The cable end of a wall-mounted 690 V switch needs a closure that keeps a 12 mm finger out, lets arc gas escape upward and passes three cables. Take the fuse centre on the mounting plate as datum, y up and z forward. The open housing is 250 mm wide and ends at y = 128.5, or 125.5 in front of z = 66.5; its front rim is at z = 91.5. Its floor, z = 20 to 22.5, has a window at x = ±115 with a catching edge at y = 121. The plinth behind the floor has 2 mm ribs at x = ±46 and 2 mm walls at x = ±100, and is open to the sides beyond these walls. Cables of 95 to 300 mm² leave at x = 0 and ±82.5, centred 40 to 44 mm from the plate. A front guard, fitted later, drops a rib at x = ±33 from y = 110 outward and must lock this part. Its two beads, also at x = ±33, reach y = 126.3 at z = 80 and click behind this part. The cabinet leaves room up to y = 205. One per switch makes 20,000 a year.

Every installer uses a different cable, so the openings are made on site. I mould a 2 mm shell in V0 glass-filled PA6 and score two rings inside each cable panel, 23 and 34 mm across, leaving a 0.8 mm web to cut. The ring that suits the cable leaves no room for a finger.

The shell reaches y = 165, which gives the gas 36.5 mm beyond the housing before it leaves through 24 slots. These are 2.2 mm wide, too narrow for a finger; a cut ring takes some away. Inner walls at x = ±41.25 continue the separation between poles.

Two long hooks snap into the floor windows. Their arms are about 42 mm long and under 2 mm thick, so they bend easily. Two ties at x = ±33 end in 3 mm lugs; the guard's rib drops behind them, and the cap cannot leave before the guard. The mould needs only two plates, because openings over the hooks and lugs let the tool form their catching faces.

The part in CadQuery (millimetres):

```python
"""Top cap."""

from math import radians, tan
import cadquery as cq

DRAFT = 0.6
ROOT_R = 0.6
PLAY = 0.2
SLOPE = tan(radians(DRAFT))
PITCH = 82.5
POLES = (-PITCH, 0, PITCH)
TOP_END = 165
HALF, END, RIM = 125, 128.5, 91.5
FLOOR_T = 2.5
RIB_T = 2
PLINTH = 20
PLINTH_HALF = 100
FLOOR = PLINTH + FLOOR_T
SEAM_END, SEAM_Z = 125.5, 66.5
PLINTH_RIB_X = 46
LAP = 8
CAP_T, CAP_STEP, CAP_STEP_Z = 2, 5.5, 72
CAP_SLOT, CAP_SLOT_X, CAP_SLOT_ROWS = (13, 2.2), 9, (33, 47.5, 58, 67.5)
PANEL_W, PANEL_Z, PANEL_ARCH_R, PANEL_ARCH_TOP, SCORE = 42, 10, 26.5, 82.5, 1
CAP_TAB_X, CAP_TAB_Z, CAP_TAB_H = 30, 31, 3.5
CABLE_HOLES, CABLE_WEB = [(23, 40.5), (34, 43.5)], 0.8  # (across, from the mounting plate) for 95 to 150 and 185 to 300 mm2
HOOK_W, HOOK_T, HOOK_NOSE, HOOK_Y = 6, 1.5, 4, 121
CAP_TONGUE_X = PLINTH_RIB_X - RIB_T / 2 - PLAY - HOOK_W
TOP_LEAD = 23
HOOK_X, TIE_X, TIE_Z = 115, 33, 77
TIE_Y, TIE_T, TIE_LUG = 110, 2.7, 3
LEDGE_Z = TIE_Z + HOOK_NOSE


def drafted(x0, x1, y0, y1, root, tip, at=((0, 0),)):
    """Ribs or pockets that have these edges at the height root and narrow by the draft toward tip."""
    way = 1 if tip > root else -1
    plane = cq.Plane(origin=(0, 0, root), xDir=(1, 0, 0), normal=(0, 0, way))
    centres = [(x + (x0 + x1) / 2, way * (y + (y0 + y1) / 2)) for x, y in at]
    return (
        cq.Workplane(plane)
        .pushPoints(centres)
        .rect(abs(x1 - x0), abs(y1 - y0))
        .extrude(abs(tip - root), taper=DRAFT)
    )


def each_pole(y=0):
    return [(x, y) for x in POLES]


def each_side(x, y=0):
    return [(-x, y), (x, y)]


def hook_windows(end):
    """The openings over a cap's two barbs and two lugs."""
    x = HOOK_W / 2 + 1
    barbs = drafted(-x, x, -HOOK_NOSE, (end - HOOK_Y) * SLOPE, end, HOOK_Y - PLAY / 2, each_side(HOOK_X, FLOOR))
    lugs = drafted(
        -x, x, TIE_Z - (end - TIE_Y) * SLOPE, LEDGE_Z + (end - SEAM_END) * SLOPE, end, TIE_Y - PLAY / 2, each_side(TIE_X)
    )
    return barbs.union(lugs)


def cable_scores(end):
    """Rings scored inside a cap's panels; the one that suits the cable leaves no room for a finger beside it."""
    scores = cq.Workplane("XY", origin=(0, 0, end - CAP_T))
    for across, y in CABLE_HOLES:
        rings = (
            cq.Workplane("XY", origin=(0, 0, end - CAP_T))
            .pushPoints(each_pole(y))
            .circle(across / 2)
            .circle(across / 2 - SCORE)
            .extrude(CAP_T - CABLE_WEB)
        )
        scores = scores.add(rings.solids())
    return scores


def cap(end, lead):
    """An end cap; here z runs out along the poles to end, and y forward from the mounting plate."""
    low = end - CAP_STEP
    # Stepped shell, whose rim follows the base's seam
    part = (
        drafted(-HALF, HALF, 0, RIM, SEAM_END, low)
        .union(drafted(-HALF, HALF, 0, CAP_STEP_Z, SEAM_END, end))
        .cut(drafted(CAP_T - HALF, HALF - CAP_T, CAP_T, RIM - CAP_T, SEAM_END, low - CAP_T))
        .cut(drafted(CAP_T - HALF, HALF - CAP_T, CAP_T, CAP_STEP_Z - CAP_T, SEAM_END, end - CAP_T))
        .edges(">>Z[-2]")
        .fillet(ROOT_R)
        .cut(drafted(-HALF - 5, HALF + 5, -5, SEAM_Z + PLAY, SEAM_END, END))
    )
    # Pole walls, and tongues behind the base's floor, between its ribs and clear of the breakouts
    walls = each_side(PITCH / 2)
    tongues = each_side(CAP_TONGUE_X, PLINTH + (end - END - 5) * SLOPE)
    part = (
        part.union(drafted(-0.9, 0.9, 1, CAP_STEP_Z - 1, end - 1, END + PLAY, walls))
        .union(drafted(-0.9, 0.9, CAP_STEP_Z - CAP_T, RIM - 1, low - 1, END + PLAY, walls))
        .union(drafted(-HOOK_W, HOOK_W, -FLOOR_T, 0, end - 1, END - LAP, tongues))
    )
    # Ribs that keep fingers from coming in through the open sides of the plinth
    part = part.union(
        drafted(-0.9, 0.9, 1, PLINTH - HOOK_NOSE, end - 1, END + PLAY, each_side((PLINTH_HALF + HALF) / 2))
    )
    # Two snap hooks, pressed free from the open sides of the plinth
    hooks = each_side(HOOK_X, FLOOR)
    part = part.union(
        drafted(
            -HOOK_W / 2, HOOK_W / 2, -HOOK_T, HOOK_T + (end - HOOK_Y) * SLOPE, end - 1, HOOK_Y - HOOK_NOSE, hooks
        )
    )
    bevel = (
        cq.Workplane("XY")
        .box(HOOK_W + 1, HOOK_NOSE, HOOK_NOSE + 2, centered=(True, False, False))
        .translate((0, -HOOK_NOSE, 0))
        .rotate((0, 0, 0), (1, 0, 0), lead)
    )
    for x, y in hooks:
        part = part.cut(bevel.translate((x, y + 0.6, HOOK_Y - HOOK_NOSE)))
    # Two ties, whose lugs the guard locks, and two ribs for the guard's beads
    ties = each_side(TIE_X)
    part = (
        part.union(drafted(-HOOK_W / 2, HOOK_W / 2, TIE_Z - TIE_T, TIE_Z + TIE_LUG, low - 1, TIE_Y - TIE_LUG, ties))
        .union(drafted(-RIB_T / 2, RIB_T / 2, LEDGE_Z - 0.5, RIM - 1, low - 1, SEAM_END, ties))
        .cut(hook_windows(end))
    )
    # Vent slots and corner openings
    slots = (
        cq.Workplane("XY", origin=(0, 0, end))
        .pushPoints([(x + s * CAP_SLOT_X, y) for x in POLES for s in (-1, 1) for y in CAP_SLOT_ROWS])
        .slot2D(*CAP_SLOT)
        .extrude(-CAP_T)
    )
    corners = (
        cq.Workplane("XY", origin=(0, 0, low))
        .pushPoints(each_side(HOOK_X, TIE_Z - HOOK_NOSE / 2))
        .rect(HOOK_W, HOOK_NOSE)
        .extrude(-CAP_T)
    )
    part = part.cut(slots).cut(corners).cut(cable_scores(end))
    # Scores round the whole panels, which come out only under a further shroud
    panels = (
        cq.Workplane("XY", origin=(0, 0, end))
        .pushPoints(each_pole((PANEL_Z + CAP_STEP_Z) / 2))
        .rect(PANEL_W, CAP_STEP_Z - PANEL_Z)
        .extrude(-SCORE)
    )
    insides = (
        cq.Workplane("XY", origin=(0, 0, end))
        .pushPoints(each_pole((PANEL_Z + SCORE + CAP_STEP_Z) / 2))
        .rect(PANEL_W - 2 * SCORE, CAP_STEP_Z - PANEL_Z - SCORE)
        .extrude(-SCORE)
    )
    step = (
        cq.Workplane("XY", origin=(0, 0, low))
        .center(0, (CAP_STEP_Z + RIM) / 2)
        .rect(2 * HALF, RIM - CAP_STEP_Z)
        .extrude(-SCORE)
    )
    arches = (
        cq.Workplane("XY", origin=(0, 0, low))
        .pushPoints(each_pole(PANEL_ARCH_TOP - PANEL_ARCH_R))
        .circle(PANEL_ARCH_R)
        .circle(PANEL_ARCH_R - SCORE)
        .extrude(-SCORE)
        .intersect(step)
    )
    risers = [(x + s * (PANEL_W - SCORE) / 2, CAP_STEP_Z) for x in POLES for s in (-1, 1)]
    return (
        part.cut(panels.cut(insides))
        .cut(arches)
        .cut(drafted(-0.6 * SCORE, 0.6 * SCORE, -SCORE, SCORE, end, low, risers))
    )


result = cap(TOP_END, TOP_LEAD).union(
    drafted(-1.2, 1.2, -2, 2, TOP_END, TOP_END + CAP_TAB_H, each_side(CAP_TAB_X, CAP_TAB_Z))
)
```
